Belly of a toy quadcopter: it carries a battery that slides in from the nose. Datum: craft centre, z up, nose toward −y.

- Frame tray rests on it at z = −3.1; screws 1.2 × 7 at (±6, ±12); tray holes 1.55 at (6.5, −19.2) and (−9, 16.4). Arm collars, 4.6 wide on the diagonals, hang to −3.8. Aft of y = 14.6 the tray is open at x −7.3 to 7.1, which leaves room above the lock and for the plug's leads. Beside the opening, at x 7.1 to 8.0, y 17.5 to 21.1, a block under the tray hangs to z = −6.05 and keeps the plug down.
- Canopy outline, half: (11.6, −23.2), (13, −13), (13, 13), (11, 23).
- Pack: y −21.4 to 16.8, 20.8 wide, down to −14.2. Its lid is 22.4 wide, z −5.0 to −6.05, with a slot at x −3.0 to 0.6, y 12.6 to 15.3. Nose lugs end at y = −17.55.
- Plug centred at x 5, z −7.7: 6.2 × 3.2, y 16.9 to 21.7, last 1.2 mm 7.2 wide.
- 15 N push on the pack; it must lock, and release by fingertip.
- Two side skids. At most two mould slides.
- 60,000 a year.

Lock, rails and plug seat all go into one ABS moulding with a 0.95 mm floor. Each skid takes one slide, which uses up the two allowed. Openings in the floor let the mould form the rails from above.

The rails' lips stand 10.5 mm from the middle and carry the lid's edges with 0.1 mm of play. Their mouths flare to guide the pack. The front mouths, at y = −17.5, stop its lugs and take the 15 N.

The lock is a tongue cut into the floor. Its barb is 0.9 mm high, with a square face at y = 15.1. Lifting it 0.8 mm over 11.6 mm strains it by about 1.5 × 0.95 × 0.8 / 11.6² = 0.85 %, and by more at the corners of its root. A blade behind the pack takes the fingertip.

Screw heads sit 1.2 mm deep, clear of the lid. Two pegs locate the tray. The plug drops into a pocket from above, and its mouth faces the pack.

The model, in FreeCAD:

```python
"""Lower body."""

import math
import FreeCAD as App
import Part
from FreeCAD import Vector

SHUT_OFF = 4
DIAGONALS = (-45, -135, 135, 45)  # front left, front right, rear right, rear left
SMALL_CLEAR = 1.5
SMALL_HEAD = 2.3
SEAM_Z = -3.1
TRAY_T = 0.8
TRAY_TOP = SEAM_Z + TRAY_T
ROOT_W = 4.6
WEB_Y = (10.2, 14.6)
BODY_SCREWS = [(x, y) for y in (-12, 12) for x in (-6, 6)]
BODY_PEGS, PEG_D = [(6.5, -19.2), (-9, 16.4)], 1.4
WALL = 0.95
CANOPY_EDGE = 1.8
BODY_HALF = [(11.6, -23.2), (13, -13), (13, 13), (11, 23)]
BELLY_Z = -4.9
FLOOR_TOP = BELLY_Z + WALL
HEAD_SEAT = FLOOR_TOP + 0.25  # sinks the screws' heads clear of the battery
SKID_X, SKID_LEAN, SKID_T = 11.4, 1, 1.2
SKID_OUTLINE = [(-22, SEAM_Z), (-21.8, -5), (-20.2, -6.2), (-17.2, -13.6), (-17.8, -15.3), (-15.2, -15.3), (-14, -14.4), (8.6, -13.6), (17.6, -10), (19, SEAM_Z)]  # y, z
SKID_WINDOW = [(-13.6, BELLY_Z), (-17, -7), (-15.4, -13.3), (8.2, -12.5), (16, -9.4), (16.6, BELLY_Z)]
RAILS, RAIL_PLAY = [(-17.5, -3, 3, 1), (0, 14, 1.5, 0.4)], 0.1  # each rail of the battery: its ends, and the length and drop of its flared mouth
CATCH_Y = 15.1
CATCH_X = (-2.7, 0.3)
CATCH_H = 0.9
CATCH_LEAD = 25
CATCH_ROOT, CATCH_W, CATCH_SLIT = 3.5, 5.4, 1  # its tongue in the floor, which lets go at 0.7 N and 1.1 % of strain
TRIGGER_X, TRIGGER_END, TRIGGER_T, TRIGGER_Z = (-6.6, -0.7), 20.8, 1.4, -13.3  # the blade behind the battery that a fingertip presses up
PACK_W = 20.8
PACK_REAR = 16.8
PACK_TOP = BELLY_Z - 0.1
PACK_WALL = 1.05
LID_W = 22.4
LID_Z = PACK_TOP - PACK_WALL
PACK_DRAFT = 0.6
POLE_X = 5
POLE_Z = -7.7
HOUSING_W, HOUSING_H, HOUSING_PLAY = 6.2, 3.2, 0.1
PLUG_L = 4.8
COLLAR_W = 7.2
COLLAR_L = 1.2
PLUG_Y = PACK_REAR + 0.1

XZ = App.Placement(Vector(), App.Rotation(Vector(1, 0, 0), 90))
YZ = App.Placement(Vector(), App.Rotation(Vector(1, 1, 1), 120))


def tan(angle):
    return math.tan(math.radians(angle))


def both_sides(half):
    """The corners of an outline that is symmetric about its second axis, from those of its right half."""
    return [*half, *((-a, b) for a, b in reversed(half))]


def outline(corners, radius=0.0, inset=0.0):
    """A face through the corners, drawn in by inset and then rounded."""
    area = sum(a[0] * b[1] - a[1] * b[0] for a, b in zip(corners, [*corners[1:], corners[0]]))
    points = [Vector(a, b, 0) for a, b in (corners if area > 0 else corners[::-1])]
    if inset:
        sides = [(q - p).normalize() for p, q in zip(points, points[1:] + points[:1])]
        normals = [Vector(-s.y, s.x, 0) for s in sides]
        points = [p + (m + n) * (inset / (1 + m.dot(n))) for p, m, n in zip(points, normals[-1:] + normals[:-1], normals)]
    if not radius:
        return Part.Face(Part.makePolygon(points + points[:1]))
    arcs = []
    for before, p, after in zip(points[-1:] + points[:-1], points, points[1:] + points[:1]):
        u, v = (before - p).normalize(), (after - p).normalize()
        half = u.getAngle(v) / 2
        reach = radius / math.tan(half)
        middle = (u + v).normalize() * (radius / math.sin(half) - radius)
        arcs.append((p + u * reach, p + middle, p + v * reach))
    edges = []
    for arc, following in zip(arcs, arcs[1:] + arcs[:1]):
        edges += [Part.Arc(*arc).toShape(), Part.makeLine(arc[2], following[0])]
    return Part.Face(Part.Wire(edges))


def pin(d, z0, z1, at, draft=0):
    """A round post or hole that is d across at z0 and narrows toward z1, above it."""
    base, h = Vector(at[0], at[1], z0), z1 - z0
    return Part.makeCone(d / 2, d / 2 - h * tan(draft), h, base) if draft else Part.makeCylinder(d / 2, h, base)


def prism(sketch, z0, z1):
    """The sketch drawn from z0 to z1."""
    return sketch.translated(Vector(0, 0, min(z0, z1))).extrude(Vector(0, 0, abs(z1 - z0)))


def drafted(corners, z0, z1, draft, radius=0.0):
    """The outline through the corners drawn from z0 to z1, narrowing by the draft."""
    inset = abs(z1 - z0) * tan(draft)
    start = outline(corners, radius).translated(Vector(0, 0, z0))
    end = outline(corners, radius - inset if radius else 0.0, inset).translated(Vector(0, 0, z1))
    return Part.makeLoft([start.OuterWire, end.OuterWire], True, True)


def oblong(width, depth, at=(0, 0)):
    x, y = at
    return [(x - width / 2, y - depth / 2), (x + width / 2, y - depth / 2), (x + width / 2, y + depth / 2), (x - width / 2, y + depth / 2)]


def across(plane, corners, half):
    """A profile in the plane, drawn by half to each side of it."""
    return prism(outline(corners), -half, half).transformed(plane.toMatrix())


def body_plan(inset=0.0):
    return outline(both_sides(BODY_HALF), max(CANOPY_EDGE - inset, 0.3), inset)


def skid_plane(way):
    """The inner face of a skid, leaning outward; its x is the craft's y."""
    return App.Placement(Vector(way * SKID_X, 0, SEAM_Z), App.Rotation(Vector(0, 1, 0), -way * SKID_LEAN) * YZ.Rotation)


def rail_top(front, rear, mouth, drop):
    """The upper edge of a rail's lip in y and z, from its flared mouth on."""
    z = LID_Z - RAIL_PLAY
    return [(front, z - drop), (front + mouth, z), (rear, z)]


def rail_bar(corners, x0, x1):
    """A profile in y and z, drawn from x0 to x1 on both sides of the battery."""
    return [across(YZ, corners, (x1 - x0) / 2).translated(Vector(way * (x0 + x1) / 2, 0, 0)) for way in (1, -1)]


def rail_windows():
    """Openings over the rails' lips, through which their upper faces are moulded."""
    edge, low = PACK_W / 2 + RAIL_PLAY, min(rail_top(*rail)[0][1] for rail in RAILS)
    between = across(XZ, both_sides([(edge, low), (edge - (SEAM_Z - low) * tan(SHUT_OFF), SEAM_Z)]), 30)
    return [bar.cut(between) for rail in RAILS for bar in rail_bar([*rail_top(*rail), (rail[1], SEAM_Z), (rail[0], SEAM_Z)], edge - 1, LID_W / 2 + 0.15)]


def arm_notches():
    """Where the motor arms' collars pass the lower body's rim."""
    rim = prism(body_plan(), SEAM_Z, FLOOR_TOP).cut(prism(body_plan(WALL + 0.4), SEAM_Z, FLOOR_TOP))
    collar = across(YZ, both_sides([(ROOT_W / 2 + 0.2, FLOOR_TOP), (ROOT_W / 2 + 0.3, SEAM_Z)]), 24)
    return [collar.rotated(Vector(), Vector(0, 0, 1), a).common(rim) for a in DIAGONALS[:2]]


def plug_seat():
    """The plug's pocket, open toward the battery; its wider end takes the plug's collar."""
    body, collar, low = HOUSING_W / 2 + HOUSING_PLAY, COLLAR_W / 2 + HOUSING_PLAY, POLE_Z - HOUSING_H / 2 - HOUSING_PLAY
    step, end = PLUG_Y + PLUG_L - COLLAR_L - 0.05, PLUG_Y + PLUG_L + 0.05
    pocket = drafted(both_sides([(body, PLUG_Y - 1), (body, step), (collar, step), (collar, end)]), low, SEAM_Z, -PACK_DRAFT)
    pocket = pocket.common(across(YZ, [(PLUG_Y, low), (end + 1, low), (end + 1, SEAM_Z), (PLUG_Y - 0.5, SEAM_Z)], COLLAR_W))
    return pocket.translated(Vector(POLE_X, 0, 0))


def catch_barb():
    """The barb's corners in y and z: a lead-in toward the nose, and a square face that holds the battery home."""
    tip = BELLY_Z - CATCH_H
    return [(CATCH_Y - 0.4 - CATCH_H / tan(CATCH_LEAD), BELLY_Z), (CATCH_Y - 0.4, tip), (CATCH_Y, tip), (CATCH_Y, BELLY_Z)]


def catch_tongue():
    """The tongue runs aft between the screws, and steps aside past the plug. A pull on the battery bends it further into the lid."""
    half, (left, right), knee = CATCH_W / 2, TRIGGER_X, PLUG_Y - CATCH_SLIT
    return [(half, CATCH_ROOT), (half, knee), (right, knee), (right, TRIGGER_END), (left, TRIGGER_END), (left, WEB_Y[1] + 0.8), (-half - 0.7, WEB_Y[1] + 0.3), (-half, WEB_Y[1] - 1), (-half, CATCH_ROOT)]


low = POLE_Z - HOUSING_H / 2 - HOUSING_PLAY - WALL
skids = []
for way in (1, -1):
    legs = prism(outline([(y, z - SEAM_Z) for y, z in SKID_OUTLINE]), 0, way * SKID_T)
    window = outline([(y, z - SEAM_Z + 0.2) if z == BELLY_Z else (y, z - SEAM_Z) for y, z in SKID_WINDOW], 0.6)
    legs = legs.cut(prism(window, 0, way * SKID_T))
    skids.append(legs.transformed(skid_plane(way).toMatrix()))
outer = SKID_X + SKID_T + 0.4  # the skids' tops are bevelled into the rim
bevel = across(XZ, both_sides([(SKID_X + 0.2, SEAM_Z), (outer, BELLY_Z - 1), (outer, -20)]), 30)
body = drafted(both_sides(BODY_HALF), SEAM_Z, BELLY_Z, 6, CANOPY_EDGE)
body = body.fuse([skid.common(bevel) for skid in skids]).removeSplitter()
body = body.cut([prism(body_plan(WALL + 0.2), SEAM_Z, FLOOR_TOP), *arm_notches()]).removeSplitter()
for rail in RAILS:
    body = body.fuse(rail_bar([*((y, z - WALL) for y, z in rail_top(*rail)), (rail[1], BELLY_Z), (rail[0], BELLY_Z)], PACK_W / 2 + RAIL_PLAY, SKID_X + WALL)).removeSplitter()
lip = LID_Z - RAIL_PLAY - WALL  # the rails' outer wall runs on past the floor's bridge between them
body = body.fuse(rail_bar([(RAILS[0][1], lip), (RAILS[1][0], lip), (RAILS[1][0], BELLY_Z), (RAILS[0][1], BELLY_Z)], LID_W / 2 + 0.15, SKID_X + WALL)).removeSplitter()
body = body.cut(rail_windows()).removeSplitter()
body = body.fuse([pin(SMALL_HEAD + 2.2, FLOOR_TOP, SEAM_Z, at) for at in BODY_SCREWS]).removeSplitter()
for at in BODY_SCREWS:
    body = body.cut([pin(SMALL_HEAD + 0.4, BELLY_Z, HEAD_SEAT, at), pin(SMALL_CLEAR, BELLY_Z, SEAM_Z, at)])
for at in BODY_PEGS:
    body = body.fuse([pin(PEG_D, FLOOR_TOP, TRAY_TOP - 0.3, at), pin(PEG_D, TRAY_TOP - 0.3, TRAY_TOP, at, 35)])
body = body.removeSplitter()
# the catch: a tongue in the floor with a barb that falls into the battery's lid, and the blade that lifts it
slit = prism(outline(catch_tongue(), inset=-CATCH_SLIT), BELLY_Z, FLOOR_TOP).cut(prism(outline(catch_tongue()), BELLY_Z, FLOOR_TOP))
slit = slit.common(Part.makeBox(2 * LID_W, TRIGGER_END + CATCH_SLIT - CATCH_ROOT, FLOOR_TOP - BELLY_Z, Vector(-LID_W, CATCH_ROOT, BELLY_Z)))
body = body.cut(slit).removeSplitter()
barb = across(YZ, catch_barb(), (CATCH_X[1] - CATCH_X[0]) / 2).translated(Vector(sum(CATCH_X) / 2, 0, 0))
blade = drafted(oblong(TRIGGER_X[1] - TRIGGER_X[0], TRIGGER_T, at=(sum(TRIGGER_X) / 2, TRIGGER_END - TRIGGER_T / 2)), BELLY_Z, TRIGGER_Z, PACK_DRAFT)
body = body.fuse([barb, blade]).removeSplitter()
tip = [e for e in body.Edges if abs(e.CenterOfMass.z - TRIGGER_Z) < 0.01 and PLUG_Y < e.CenterOfMass.y < TRIGGER_END]
body = body.makeFillet(0.25, tip)
# the plug's pocket
body = body.fuse(drafted(oblong(COLLAR_W + 2 * (WALL + HOUSING_PLAY), PLUG_L + WALL + 0.05, at=(POLE_X, PLUG_Y + (PLUG_L + WALL + 0.05) / 2)), BELLY_Z, low, PACK_DRAFT)).removeSplitter()
body = body.cut(plug_seat()).removeSplitter()

result = body
Part.show(result)
```
